- Forms the rim inside the top of a control cabinet, onto which a sheet-metal console is fixed with a foam gasket.
- Datum: the console's middle, in its own plane, which slopes down 15 degrees to the front. x runs across, y down the slope.
- Cabinet: 436 mm wide and 186 mm deep inside, measured level, with 2 mm walls.
- A 2 mm bulkhead below shuts off an oily bay at the rear, towards -x. Its top edge runs at x = 3 to 5 mm and y = -2 to 0 mm, and must be sealed too.
- Devices hang through: an oil valve within x -178 to -132, y -58 to -12 mm, with hoses towards +x; switches within x -115 to 195, y 40 to 70 mm, and x 20 to 140, y -25 to 5 mm.
- The gasket is squeezed from 3 to 2 mm.
- The console comes off for service. 400 a year.

Foam seals only where something stiff presses it evenly, and 2 mm cabinet walls offer no edge to press on. The ledge is therefore a closed frame, laser cut in one piece from 5 mm S235 and welded to the cabinet all round.

It has two openings, one over the oily bay and one over the switches. A 14 mm rib between them follows the bulkhead's top edge and is seal welded to it, so that one gasket seals the outside and the bay. The outer rim is 15 to 16 mm wide, and both openings clear the devices.

Nine M5 screws hold the console, with those round the rim about 140 mm apart. The ninth is at the rib's corner, where the console would otherwise bow away from the foam. There the opening's corner has a 25 mm radius, which leaves metal round the thread. In 5 mm plate an M5 thread has six turns, so no nuts are needed.

The rear edge is set back 1.3 mm, because the sloping plate's lower corner would otherwise meet the wall first.

CAD program (build123d, mm):

```python
"""Console ledge. z = 0 is its upper face, where the gasket lies, 2 mm below the console's underside."""

import math
from build123d import *

WALL = 5
CAB_X0 = 247
CAB_X1 = 687
CAB_D = 190
CAB_T = 2
CONSOLE_SLOPE = 15
CAB_W = CAB_X1 - CAB_X0
BAY_RIB = (-3, -8, 14)
CONSOLE_OPENING = (404, 160)
CONSOLE_SCREWS = [(i * x, j * y) for x, y in ((210, 70), (70, 87)) for i in (-1, 1) for j in (-1, 1)] + [BAY_RIB[:2]]
X, Y, Z = Vector(1, 0, 0), Vector(0, 1, 0), Vector(0, 0, 1)
CUT = Mode.SUBTRACT
ON_BASE = (Align.CENTER, Align.CENTER, Align.MIN)


def facing(at, way, x=None):
    """A place whose z axis points along way."""
    way = Vector(way).normalized()
    across = Y if abs(way.X) > 0.9 else X
    return Location(Plane(Vector(at), x_dir=x or across - way * way.dot(across), z_dir=way))


def bosses(d, places, way, length, mode=Mode.ADD):
    with Locations(*[facing(p, way) for p in places]):
        Cylinder(d / 2, length, align=ON_BASE, mode=mode)


def holes(d, places, way, depth):
    bosses(d, places, way, depth, CUT)


def outline(points, plane=Plane.XY):
    """A closed sketch through (u, v) or (u, v, corner radius)."""
    with BuildSketch(plane) as sketch:
        Polygon(*[p[:2] for p in points], align=None)
        for u, v, radius in (p for p in points if len(p) == 3 and p[2]):
            fillet(sketch.vertices().sort_by_distance((u, v, 0))[0], radius)
    return sketch.sketch


def rect(u0, u1, v0, v1, radius=0):
    return [(u0, v0, radius), (u1, v0, radius), (u1, v1, radius), (u0, v1, radius)]


def prism(points, axis, start, end, mode=Mode.ADD):
    """An outline in (y, z), (x, z) or (x, y), extruded along "x", "y" or "z"."""
    plane, way = {"x": (Plane.YZ.offset(start), X), "y": (Plane.XZ.offset(-start), Y), "z": (Plane.XY.offset(start), Z)}[axis]
    extrude(outline(points, plane), end - start, dir=way, mode=mode)


def console_openings(z0, z1):
    """One over the valve's bay and one over the switches, with a rib between them."""
    (x, y), (u, v, rib) = (size / 2 for size in CONSOLE_OPENING), BAY_RIB
    prism([(-x, -y, 5), (u, -y, 5), (u, v, 25), (-x, v, 5)], "z", z0, z1, CUT)
    prism([(u + rib, -y, 5), (x, -y, 5), (x, y, 5), (-x, y, 5), (-x, v + rib, 5), (u + rib, v + rib, 5)], "z", z0, z1, CUT)


slope = math.radians(CONSOLE_SLOPE)
half = (CAB_D / 2 - CAB_T) / math.cos(slope)
with BuildPart() as part:
    prism(rect(CAB_T - CAB_W / 2, CAB_W / 2 - CAB_T, WALL * math.tan(slope) - half, half, 3), "z", -WALL, 0)
    console_openings(-WALL, 0)
    holes(5, [(x, y, 0) for x, y in CONSOLE_SCREWS], -Z, WALL)

result = part.part
```
